At each end of a casket hangs a short carrying bar, held by two swinging arms.
- Datum: the middle of the bar, on its axis. The arms' rings are 32 mm wide and centred 86 mm either side. Rings and end caps are bored to suit the bar.
- Each ring has a 4 mm hole on the side facing the wall, through about 4 mm of metal.
- A cap covers 50 mm of each end and adds 15 mm to the length.
- Corner posts limit the whole handle to 480 mm. From 213 mm out, flat strips stand 18 mm behind the axis.
- The grip must be 25 to 40 mm thick and pleasant to a bare hand.
- Worst load: the casket is lifted by its ends alone, 1,260 N on this bar.
- It matches a polished red-brown wooden casket. 600 a year.

A stock 32 mm cherry dowel falls in the middle of the grip range and needs only sawing, drilling and sanding, then the casket's own stain and lacquer to match it. If the whole 1,260 N hangs midway between the arms, the moment is 1,260 x 172 / 4 = 54 N m. On a section modulus of 3,217 mm³ that is 17 MPa, low for straight-grained cherry.

The length is 400 mm, or 430 mm with the caps, which clears the posts; only the last 2 mm of each cap reaches in front of the strips. There is 140 mm of free bar between the rings for a hand.

Two pilot holes, 2.5 mm across and 18 mm deep, take a 3.5 x 20 mm screw through each ring, so the bar can neither turn nor slide. They are drilled from the wall side, where neither the hand nor the eye meets them.

The model, in CadQuery:

```python
"""End bar."""

import cadquery as cq

BAR_D = 32
END_BAR = 400
ARM_PITCH = 172
END_ARMS = [-ARM_PITCH / 2, ARM_PITCH / 2]
BAR_PILOT = (2.5, 18)


def pilot(y, d, deep):
    """A drilled hole with its point, going down -y from a face at y."""
    return (
        cq.Workplane("XY", origin=(0, y, 0))
        .polyline([(0, 0), (d / 2, 0), (d / 2, -deep), (0, -deep - 0.3 * d)])
        .close()
        .revolve(360, (0, 0, 0), (0, 1, 0))
    )


result = cq.Workplane("ZY").workplane(offset=-END_BAR / 2).circle(BAR_D / 2).extrude(END_BAR)

for x in END_ARMS:
    result = result.cut(pilot(BAR_D / 2, *BAR_PILOT).translate((x, 0, 0)))
```
